- Holds a lampholder on the centre line of a dome shade that is fixed from one side.
- Datum: the shade's axis and the plane of its mouth.
- Fixing: a flat inside the shade, centred 37.1 mm from the axis and 59.6 mm above the mouth. It faces inward, with its normal 32.5° from the mouth's plane. An M10 × 1 tube comes through, with a Ø15 toothed washer and a nut 14 mm across flats. A Ø2.4 pip beside it, 8.8 mm off centre toward the mouth, stops rotation.
- Holder: two M3 screws, 17 mm apart, driven from the mouth. A 0.6 mm clip, the 10 mm holder and a 39 mm lamp hang below, and the lamp should end 15 to 25 mm inside the mouth.
- The shade narrows upward; 69 mm above the mouth its inner radius is about 32 mm.
- The lamp is pushed in and pulled out with about 6 N. Warm, dry air. 50,000 a year.

Two flats at an angle, with holes in each, make this a strip part: 1.5 mm galvanised DX51D steel, 17 mm wide, pierced and blanked in one stroke, then bent once by 57.5°. The zinc coat is finish enough inside a shade.

- The sloping leg lies on the shade's flat. It has a 10.4 mm hole for the tube and a 2.6 mm one for the pip. The bend is 12 mm from the tube's centre, which leaves room for washer and nut.
- The level leg crosses the axis with its underside 68.6 mm above the mouth. Less 0.6, 10 and 39 mm, the lamp ends 19 mm inside.
- Two 4.2 mm holes take M3 clinch nuts, since nobody can hold a loose nut above the bracket.
- At 6 N on the axis, 30 mm from the bend, the strip sees 180 N mm, or about 28 MPa.
- The ends are rounded.

The model, in FreeCAD:

```python
"""Holder bracket."""

from math import cos, radians, sin, tan
import FreeCAD as App
import Part
from FreeCAD import Vector

NIPPLE_HOLE = 10.4
PIP_R = 8.8
PIP_HOLE = 2.6
SHADE_D, SHADE_H, DOME_R = 113, 115, 113
NECK_SLOPE = 32.5  # of the flat's normal against the plane of the shade's mouth
SHADE_T, FACET = 0.6, 1.4
BRACKET_T, BRACKET_W, BRACKET_TOE, BRACKET_RISE, BRACKET_TAIL = 1.5, 17, 13, 12, 15
CLINCH_HOLE = 4.2  # M3 clinch nut
HOLDER_PITCH = 17


def polar(r, angle):
    return r * cos(radians(angle)), r * sin(radians(angle))


def reach(r, angle):
    """A step in the xz plane."""
    x, z = polar(r, angle)
    return Vector(x, 0, z)


DOME_CENTRE = Vector(SHADE_D / 2 - DOME_R, 0, 0)
BRACKET_FOOT = DOME_CENTRE + reach(DOME_R - FACET - SHADE_T - BRACKET_T / 2, NECK_SLOPE)


def foot_point(x, z):
    """A point of the bracket's profile, given from its foot."""
    return BRACKET_FOOT + reach(x, NECK_SLOPE + 90) + reach(z, NECK_SLOPE)


def nearest_edge(shape, point):
    return min(shape.Edges, key=lambda e: e.CenterOfMass.distanceToPoint(point))


# Sheet profile in the xz plane, with sharp corners at the knee
half = BRACKET_T / 2
miter = half * tan(radians(90 - NECK_SLOPE) / 2)
inner = foot_point(BRACKET_RISE - miter, -half)
outer = foot_point(BRACKET_RISE + miter, half)
toe_inner = foot_point(-BRACKET_TOE, -half)
toe_outer = foot_point(-BRACKET_TOE, half)

profile = Part.makePolygon([
    Vector(-BRACKET_TAIL, 0, inner.z),
    inner,
    toe_inner,
    toe_outer,
    outer,
    Vector(-BRACKET_TAIL, 0, outer.z),
    Vector(-BRACKET_TAIL, 0, inner.z),
])
profile.translate(Vector(0, -BRACKET_W / 2, 0))
bracket = Part.Face(profile).extrude(Vector(0, BRACKET_W, 0))

# Bend at the knee
bracket = bracket.makeFillet(BRACKET_T, [nearest_edge(bracket, inner)])
bracket = bracket.makeFillet(2 * BRACKET_T, [nearest_edge(bracket, outer)])

# Rounded ends
end_edges = [
    e for e in bracket.Edges
    if isinstance(e.Curve, Part.Line) and e.Length < 2 * BRACKET_T
]
bracket = bracket.makeFillet(BRACKET_W / 2 - 2, end_edges)

holes = []
for direction in (reach(1, NECK_SLOPE), reach(-1, NECK_SLOPE)):
    holes.append(Part.makeCylinder(NIPPLE_HOLE / 2, BRACKET_T, BRACKET_FOOT, direction))
    holes.append(Part.makeCylinder(PIP_HOLE / 2, BRACKET_T, foot_point(-PIP_R, 0), direction))
for x in (-HOLDER_PITCH / 2, HOLDER_PITCH / 2):
    holes.append(Part.makeCylinder(CLINCH_HOLE / 2, SHADE_H, Vector(x, 0, 0)))

result = bracket.cut(holes)
Part.show(result)
```
